At a robot's shoulder, one piece links the driven hub to the arm, limits the swing and shows as a dark ring.

Datum: the hub's end face; z outward; angles as seen from outside.

1. Hub: four M3 threads on a 14 mm circle, 9 deep, and a centring stub 8 mm in diameter, 3 high.
2. The arm takes a square peg of 34 mm, at most 16 long, one corner up when it hangs. Two M3 screws enter from behind, 7.5 mm beyond the ring's outer face.
3. Boss and arm beside the ring are 76 mm in diameter. The boss ends 1 mm behind the datum.
4. A fixed lug points outward to z = 3.5, straight below the axis, at radii 27 to 33, 16 degrees wide.
5. Swing: 30 degrees back, 120 forward, stopped 5 degrees beyond each.
6. A fixed sensor straight above, at radius 30, must meet a 6 × 3 magnet when the arm hangs.
7. Peak torque 2.5 N m.
8. Left and right shoulders should share one part; 20 a year.

Ring, peg and stop fit into one solid print in black PETG, made on its flange and left unpainted.

The flange is 76 mm across and 4 mm thick. A 7 mm wide arc slot at radius 30 lets the lug in. Its length is the swing, both overtravels and the lug: 150 + 10 + 16 = 176 degrees. At peak torque the lug presses with 2.5 / 0.03 = 83 N on 6 × 3.5 mm, or 4 MPa.

The piece is drawn at mid-swing, 45 degrees from hanging. That puts the square on its corner when the arm hangs. It also lets one part serve both shoulders: there are two magnet pockets, 45 degrees either side of the top, and three insert holes in the peg. Each side uses one pocket and two holes.

The peg is 14 mm long with a 22 mm bore. The bore gives room for the four hub screws' heads and leaves 6 mm of wall for 5 mm inserts.

The model, in FreeCAD:

```python
"""Arm spigot. Its flange is the dark ring of the shoulder."""

import math
import FreeCAD as App
import Part
from FreeCAD import Vector

ARM_RANGE = (-30, 120)
OVERTRAVEL = 5                                # from the end of a range to its stop
SIDES = (1, -1)                               # left, right
FIT = 0.2
GLUE = 0.2
LEAD = 0.5
RING_T = 4
SHOULDER_D = 76
CLEAR = {3: 3.4, 4: 4.5}
INSERT_D = {3: 4, 4: 5}
SHOULDER_BOLT_CIRCLE = 14
HUB_PILOT = (8, 3)
SHOULDER_PITCH_R = 30
LUG_ANGLE = 8
MAGNET = (6, 3)
SPIGOT = 34
SPIGOT_L = 14
ARM_SCREW_Z = 7.5
UP = Vector(0, 0, 1)


def rod(d, low, high, origin=Vector(0, 0, 0), way=UP):
    return Part.makeCylinder(d / 2, high - low, origin + way * low, way)


def polar(r, angle, z=0):
    return Vector(r * math.cos(math.radians(angle)), r * math.sin(math.radians(angle)), z)


def sector(r_in, r_out, start, end, z):
    """A level face: part of a ring, between two angles."""
    middle = (start + end) / 2
    inner, outer = [
        Part.Arc(polar(r, start, z), polar(r, middle, z), polar(r, end, z)).toShape()
        for r in (r_in, r_out)
    ]
    ends = [Part.makeLine(polar(r_in, angle, z), polar(r_out, angle, z)) for angle in (start, end)]
    return Part.Face(Part.Wire([inner, ends[1], outer, ends[0]]))


def hub_screws(circle, start=0):
    return [polar(circle / 2, a) for a in range(start, 360, 90)]


ARM_SWING = (ARM_RANGE[1] - ARM_RANGE[0]) / 2
SPIGOT_TURN = (ARM_RANGE[1] + ARM_RANGE[0]) / 2       # the spigot stands at mid range to its housing

reach = ARM_SWING + OVERTRAVEL + LUG_ANGLE
top = RING_T + SPIGOT_L

block = Part.makeBox(SPIGOT, SPIGOT, SPIGOT_L, Vector(-SPIGOT / 2, -SPIGOT / 2, RING_T))
block = block.makeFillet(4, [e for e in block.Edges if e.BoundBox.ZLength > SPIGOT_L / 2])
block = block.makeChamfer(2 * LEAD, [e for e in block.Edges if abs(e.CenterOfMass.z - top) < 1e-4])
spigot = rod(SHOULDER_D, 0, RING_T).fuse(block).removeSplitter()

spigot = spigot.cut(rod(SPIGOT - 12, RING_T, top))
spigot = spigot.cut(rod(HUB_PILOT[0] + 1.5 * FIT, 0, RING_T))
for p in hub_screws(SHOULDER_BOLT_CIRCLE, 45):
    spigot = spigot.cut(rod(CLEAR[3], 0, RING_T, p))
slot = sector(SHOULDER_PITCH_R - 3.5, SHOULDER_PITCH_R + 3.5, 270 - reach, 270 + reach, 0)
spigot = spigot.cut(slot.extrude(Vector(0, 0, RING_T)))
for side in SIDES:
    p = polar(SHOULDER_PITCH_R, 90 - side * SPIGOT_TURN)
    spigot = spigot.cut(rod(MAGNET[0] + 2 * GLUE, 0, MAGNET[1], p))
for a in (0, 180, 270):
    spigot = spigot.cut(rod(INSERT_D[3], 0, SPIGOT / 2, Vector(0, 0, RING_T + ARM_SCREW_Z), polar(1, a)))

result = spigot
Part.show(result)
```
